A rolling diaphragm needs a firm backing under its centre, and that is this part. Take the face under the rubber as the datum, with the valve open.

The part sits on a cone's 72 mm head, round a 38 mm hub that will be turned to suit your thickness. A clamp plate holds the diaphragm down from above. The diaphragm folds down between this part and a 130 mm chamber wall, and the gap must be 10 mm. Its fold hangs to 17 below the datum, with a radius of 4.9.

The whole moves down by 15 mm. The chamber's floor is 28.9 below the datum, and on it stands a flange 102 mm across and 4 high, with screw heads up to 8 inside 99 mm. Pressure from above is up to 1,600 kPa over an effective 120 mm, in water, when the side below is empty. 1,500 a year.

The diaphragm needs a flat top and a smooth side to roll on: a shallow cup turned upside down. It is spun from 2.5 mm stainless 304 over a mandrel and trimmed, which gives one thickness and no sharp bend.

The outside is 110 mm, for the 10 mm gap. Its edge is rounded to 5 mm so that the diaphragm bends gently over it. The skirt is 13 deep, because the fold's straight leg ends at 17 - 4.9 = 12.1 and should be backed all the way. At full travel the skirt stays 0.9 above the floor, and its 105 mm inside clears the flange.

The plate overhangs the 72 mm head. Taken as free radial strips, 1,600 kPa would bend it there with about 665 N·mm per mm, or 640 MPa, three times the steel's yield of about 210. But the skirt is a ring that keeps the strips' ends from tilting, so the plate must yield right through both at the head's edge and at the skirt before it gives way. There it carries 210 x 2.5² / 4 = 328 N·mm per mm. Over radii of 36 and 53.75 mm that makes 29,400 N·mm per radian, against a load of 665 x 36 = 23,900. The skirt can bear its share: 210 x 2.5 x 13² / 4 = 22,200 N·mm, against 328 x 53.75 = 17,600. So the plate holds with about a fifth to spare, though it may take a slight set. The 38.5 mm hole centres it on the hub.

The model, in FreeCAD:

```python
"""Piston."""

import math

import FreeCAD as App
import Part
from FreeCAD import Vector

PISTON_T = 2.5
PISTON_D = 110
PISTON_H = 13
PISTON_EDGE = 5
PISTON_HOLE = 38.5

t, inner, hole = PISTON_T, PISTON_D - 2 * PISTON_T, PISTON_HOLE
edge_x = PISTON_D / 2 - PISTON_EDGE  # where the rounded edge begins


def edge_arc(radius):
    """Quarter arc of the rounded edge, from its top to its outer side."""
    d = radius * math.sqrt(0.5)
    return Part.Arc(
        Vector(edge_x, 0, -PISTON_EDGE + radius),
        Vector(edge_x + d, 0, -PISTON_EDGE + d),
        Vector(edge_x + radius, 0, -PISTON_EDGE),
    ).toShape()


outside = Part.makePolygon([
    Vector(PISTON_D / 2, 0, -PISTON_EDGE),
    Vector(PISTON_D / 2, 0, -PISTON_H),
    Vector(inner / 2, 0, -PISTON_H),
    Vector(inner / 2, 0, -PISTON_EDGE),
])
disc = Part.makePolygon([
    Vector(edge_x, 0, -t),
    Vector(hole / 2, 0, -t),
    Vector(hole / 2, 0, 0),
    Vector(edge_x, 0, 0),
])
profile = Part.Wire(
    [edge_arc(PISTON_EDGE)]
    + outside.Edges
    + [edge_arc(PISTON_EDGE - t)]
    + disc.Edges
)

piston = Part.Face(profile).revolve(Vector(0, 0, 0), Vector(0, 0, 1), 360)

result = piston
Part.show(result)
```
